Air pushed out of a waste canister passes through carbon. Design the case that holds it.

Distances are from the mouth of the GL14 port (14 x 2.5 mm), along its axis, which leans 55 degrees from vertical. The port's flat floor is 11 mm deep, with a 5.5 mm passage; an 8 x 1.8 mm O-ring seals on it. A capillary nut, 8.4 mm across, stands 16 mm beside the port and must stay within reach. The funnel's wall is 30 mm from the axis at 30 mm out and 40 mm at 70 mm out.

Inside go a porous disc of 20 x 2.5 mm, at least 150 ml of carbon and a 61.5 x 3 mm membrane. A snap-on cap, 67.6 mm across with a 64.7 mm bore, must press on the membrane alone; its catch is 4 mm above its edge, and the ribs that press are 12 mm above it.

Filled weight is about 1.5 N. UL 94 V-0. Solvent vapour. 6,000 a year.

A V-0 grade of PP bears the vapour, and the case is one injection moulding.

A slim stem, 12.4 mm across, carries the cup 30 mm out from the port, which keeps the wide cup clear of the nut. From there the cup widens from 39 to 67.6 mm, so it passes under the funnel with about 10 mm to spare and holds some 170 ml of carbon.

The O-ring sits on the stem's 8.5 mm tip against a shoulder 1.44 mm back. When the tip lands on the floor, the ring is squeezed by a fifth and no more.

The stem's bore widens from 5.4 to 7 mm for draft and ends in a seat for the disc. Panels inside the cup follow those outside, to keep the wall even, at about 2.4 mm, until the cup reaches its full width 81 mm out. Beyond that the wall is 3.4 mm between the outer panels and 2.2 mm in them, so the thick places may sink. Under the cap it thins from 1.4 mm to 1 mm at the rim, so the PP must be a grade rated V-0 at 1 mm. The rim stops 0.3 mm below the membrane's top, so the cap bears on the membrane.

The filled weight, 80 mm out, puts less than 1 MPa in the thread's core.

The part in CadQuery (millimetres):

```python
"""Filter housing. Z runs outward along the port's axis from the stem's tip, which stands on the port's floor, 11 mm inside its mouth."""

import cadquery as cq

GL14 = (14, 2.5)  # filter port
GL14_CORE = 12.1
STEM_RING = (8, 1.8)
SQUEEZE = 0.2  # of each seal's thickness
PANELS_AT = range(30, 360, 60)
STEM_R = 6.2
STEM_THREAD_TO = 18
CUP_Z = 41.5
CUP_R = 19.5
KNEE_H = 92
FILTER_R = 33.8
SEAM_Z = 111.5
TIP_R, STEM_THREAD_FROM, STEM_BORE_R = 4.25, 3, 2.7
FILTER_T, CUP_NECK_R, CUP_TOP, SNAP_Z, SNAP, SNAP_RAMP, CAP_PLAY = 2.3, 31.8, 123.5, 115.5, 0.5, 0.4, 0.3
PREFILTER_R = 10
PREFILTER_T = 2.5
MEMBRANE_T = 3
BED_R = 30.2
BED_TOP_R = 30.5
LAYERS = (96.5, 108.5, CUP_TOP - MEMBRANE_T)  # tops of the carbon layers
FLOOR_Z = CUP_Z + FILTER_T
TIP_L = STEM_RING[1] * (1 - SQUEEZE)


def turned(*profile):
    """A profile of (radius, height) revolved about Z; a third number rounds that corner."""
    points = [point[:2] for point in profile]
    section = cq.Sketch().polygon([*points, points[0]])
    for r, z, corner in (point for point in profile if len(point) == 3):
        section = section.vertices(cq.selectors.NearestToPointSelector((r, z, 0))).fillet(corner).reset()
    return cq.Workplane("XZ").placeSketch(section).revolve(360, (0, 0, 0), (0, 1, 0))


def panels(floor, path, angles=PANELS_AT):
    """Cutters for recessed panels: a flared vee whose tip follows a path, down to a revolved floor; both are (radius, height)."""
    vee = cq.Workplane("XY")
    for (r0, z0), (r1, z1) in zip(path, path[1:]):
        corners = [cq.Vector(0, -r0, z0), cq.Vector(-48, -r0 - 25, z0), cq.Vector(48, -r0 - 25, z0)]
        slant = cq.Vector(0, r0 - r1, z1 - z0)
        vee = vee.union(cq.Solid.extrudeLinear(cq.Wire.makePolygon(corners, close=True), [], slant))
    cutters = cq.Workplane("XY")
    for angle in angles:
        cutters = cutters.union(vee.rotate((0, 0, 0), (0, 0, 1), angle))
    return cutters.cut(turned((0, floor[0][1]), *floor, (0, floor[-1][1])))


GL14_END = [(TIP_R, 0), (TIP_R, TIP_L), (GL14_CORE / 2, TIP_L), (GL14[0] / 2, STEM_THREAD_FROM)]


def cup_room():
    """The room for the carbon: it follows the panels, and leaves a seat round the pre-filter."""
    seat, seat_top = PREFILTER_R + 1.4, FLOOR_Z + PREFILTER_T
    room = turned((0, seat_top), (seat - 0.1, seat_top), (seat, FLOOR_Z), (CUP_R - 1.7, FLOOR_Z, 2),
                  (BED_R, KNEE_H - 3), (BED_TOP_R, LAYERS[-1]), (0, LAYERS[-1]))
    return room.cut(panels([(20, FLOOR_Z + 6), (29.2, KNEE_H - 3), (31, KNEE_H)], [(14.5, FLOOR_Z + 6), (23, KNEE_H)]))


thread, foot = GL14[0] / 2, CUP_Z + 2.5
top, shoulder = CUP_TOP - CAP_PLAY, SEAM_Z - CAP_PLAY  # the cap bears on the membrane alone
housing = (
    turned((0, 0), *GL14_END, (thread, STEM_THREAD_TO - 0.2), (STEM_R, STEM_THREAD_TO),
           (STEM_R, CUP_Z - 0.3, 3.5), (CUP_R, CUP_Z, 4), (FILTER_R - 0.1, KNEE_H, 10), (FILTER_R, shoulder - 0.3), (FILTER_R - 0.3, shoulder),
           (CUP_NECK_R, shoulder), (CUP_NECK_R, SNAP_Z - SNAP_RAMP), (CUP_NECK_R + SNAP, SNAP_Z), (CUP_NECK_R, SNAP_Z + 2),
           (CUP_NECK_R - 0.2, top), (0, top))
    .cut(panels([(20.5, foot), (31.5, KNEE_H - 4), (34.2, KNEE_H)], [(16.3, foot), (26.3, KNEE_H)], (90, 270)))
    .cut(panels([(20.5, foot), (32.4, KNEE_H), (32.6, SEAM_Z - 7), (34.2, SEAM_Z - 3)],
                [(16.3, foot), (26.3, KNEE_H), (26.3, SEAM_Z - 3)], (30, 150, 210, 330)))
    .cut(turned((0, 0), (STEM_BORE_R, 0), (STEM_BORE_R + 0.8, FLOOR_Z - 2), (PREFILTER_R - 2, FLOOR_Z), (PREFILTER_R + 0.15, FLOOR_Z),
                (PREFILTER_R + 0.15, LAYERS[-1]), (BED_TOP_R, LAYERS[-1]), (BED_TOP_R + 0.1, top), (0, top)))
    .cut(cup_room())
)

result = housing
```
